Keep a wooden crank from sliding sideways out of its wall: that is this part's job, one on each side of the crank's gear. Sizes are from the crank axis.

- The wall's two plates stand 10.2 mm apart, or 10.0 with the thickest board. Each has a round opening of 30.6 mm, in which the crank can shift 0.3 mm off centre.
- Two of these parts and a gear 3 mm thick (up to 3.2) share that gap and must turn freely.
- A pinion 9 mm wide turns alongside in the same gap. Its tooth tips come to 18.9 mm from the crank axis.
- The part is carried by a wooden key of 7.5 x 6 mm section, its long side turned 22.5 degrees from the line of the crank pins.
- A rod must pass at 9 mm from the axis, on both sides, to push out broken crank pins.
- Side loads are a few newtons, at 45 rpm.
- 16,000 a year.

The diameter lies between two neighbours. It must exceed the 30.6 mm opening and stay inside the pinion's tips, 37.8 mm across. At 36 mm the flange overlaps the plate by 2.7 mm all round and clears the tips by 0.9. With the crank 0.3 mm off centre, 2.4 and 0.6 are left.

Thickness follows from the gap. Three boards of 3 mm take 9.0 of 10.2 mm, and three of the thickest take 9.6 of 10.0, so the crank stays free either way. The flange is therefore plain 3 mm MDF, cut by laser.

The key hole is 7.65 x 6.25 mm, a glued fit that takes a key of varying thickness. Two 4 mm holes, 9 mm from the axis, let the rod through to the pins. The rim is a plain circle, since it only rubs lightly on the plate with its face.

The part in CadQuery (millimetres):

```python
"""Crank flange. Is pushed up to the gear, and keeps the crank between the plates"""

import cadquery as cq

BOARD = 3  # the thinnest stock MDF
BOARD_TOL = 0.2  # MDF to 6 mm is sold this much over or under its thickness (EN 622-1)
FIT = 0.15  # a slot or square hole is this much over the cut width of the tab that is glued in it
BOARD_FIT = BOARD_TOL + 0.05  # and this much over the board's thickness
CRANK_THROW = 9
FLANGE_D = 36
DRIFT_HOLE = 4  # through flanges and gear, behind each crank pin
KEY_W = 6  # square at its ends, so cut from 6 mm board
KEY_HOLE = KEY_W + BOARD_FIT
KEY_BODY_W = 7.5  # between its shoulders
KEY_TURN = 22.5  # from the line of the crank pins


def crank_openings(outline):
    """For the key's body, and for the rod that pushes out a broken crank pin from behind."""
    return (
        outline.pushPoints([(-CRANK_THROW, 0), (CRANK_THROW, 0)])
        .circle(DRIFT_HOLE / 2)
        .transformed(rotate=(0, 0, KEY_TURN))
        .rect(KEY_BODY_W + FIT, KEY_HOLE)
    )


outline = crank_openings(cq.Workplane("XY").circle(FLANGE_D / 2))

result = outline.extrude(BOARD / 2, both=True)
```
